Design the insulator that sits on each end of a small motor's stator stack and keeps twelve needle-wound coils, fed from a 230 V drive, off the iron. The stack has a 26 mm bore, teeth 3 mm wide with 1 mm shoes out to 28 mm, slot mouths of 2 mm and slots that end at 37 mm; the coil heads are 1.3 mm high and lie between 14.3 and 17.9 mm from the axis, and the slot paper runs on through the piece. A 39 mm bore surrounds one end, a 1.5 mm pin passes the other 20.2 mm from the axis, and 3 mm of height is free above the stack; the winding is class B, and 6,000 pieces are needed a year, the same for both ends.

Flame-retardant PBT with 30% glass insulates, stands the winding's heat and moulds in thin sections.

The base is a 1.2 mm star with the same slots as the stack, so the paper passes straight through and the wire turns over plastic instead of a steel edge. Two walls rise to 2.5 mm: one over the tooth shoes, one round the outside. They keep the wire from slipping inwards or outwards, and end level with the 1.3 mm coil heads.

The outside is 38.7 mm, which enters the 39 mm bore and misses the pin by 0.1 mm. The star is symmetrical, so one mould serves both ends and the piece is simply turned over.

Both walls lean by 1° and rise from the same side of the star. The piece therefore lies wholly in one half of the mould, with its gate at the rim.

The part in CadQuery (millimetres):

```python
"""Coil former."""

import math
import cadquery as cq

SLOTS = 12
STATOR_BORE_D, SHOE_D, SLOT_D, TOOTH_W, SLOT_MOUTH, SLOT_R = 26, 28, 37, 3, 2, 0.4
FORMER_T, FORMER_H, FORMER_D, FORMER_DRAFT = 1.2, 2.5, 38.7, 1


def drawn_in(depth, angle):
    return depth * math.tan(math.radians(angle))


shoes = (
    cq.Sketch()
    .circle(SHOE_D / 2)
    .circle(STATOR_BORE_D / 2, mode="s")
    .parray(SHOE_D / 2, 180 / SLOTS, 360, SLOTS)
    .rect(SHOE_D - STATOR_BORE_D + 2, SLOT_MOUTH, mode="s")
    .reset()
    .clean()
)

# Back ring, teeth and their shoes.
teeth = (
    cq.Workplane("XY")
    .polarArray((SHOE_D + SLOT_D) / 4, 0, 360, SLOTS)
    .rect((SLOT_D - SHOE_D) / 2 + 0.8, TOOTH_W)
    .extrude(FORMER_T)
)
former = (
    cq.Workplane("XY")
    .circle(FORMER_D / 2)
    .circle(SLOT_D / 2)
    .extrude(FORMER_T)
    .union(teeth)
    .union(cq.Workplane("XY").placeSketch(shoes).extrude(FORMER_T))
)
former = (
    former.edges("|Z")
    .filter(lambda e: abs(math.hypot(e.Center().x, e.Center().y) - SLOT_D / 2) < 0.01)
    .fillet(SLOT_R)
)

shoe_walls = (
    cq.Workplane("XY", origin=(0, 0, FORMER_T))
    .placeSketch(shoes)
    .extrude(FORMER_H - FORMER_T, taper=FORMER_DRAFT)
)

lean = drawn_in(FORMER_H - FORMER_T, FORMER_DRAFT)
rim = (
    cq.Workplane("XZ")
    .polyline([
        (SLOT_D / 2, FORMER_T),
        (FORMER_D / 2, FORMER_T),
        (FORMER_D / 2 - lean, FORMER_H),
        (SLOT_D / 2 + lean, FORMER_H),
    ])
    .close()
    .revolve(360, (0, 0, 0), (0, 1, 0))
)

result = former.union(shoe_walls).union(rim)
```
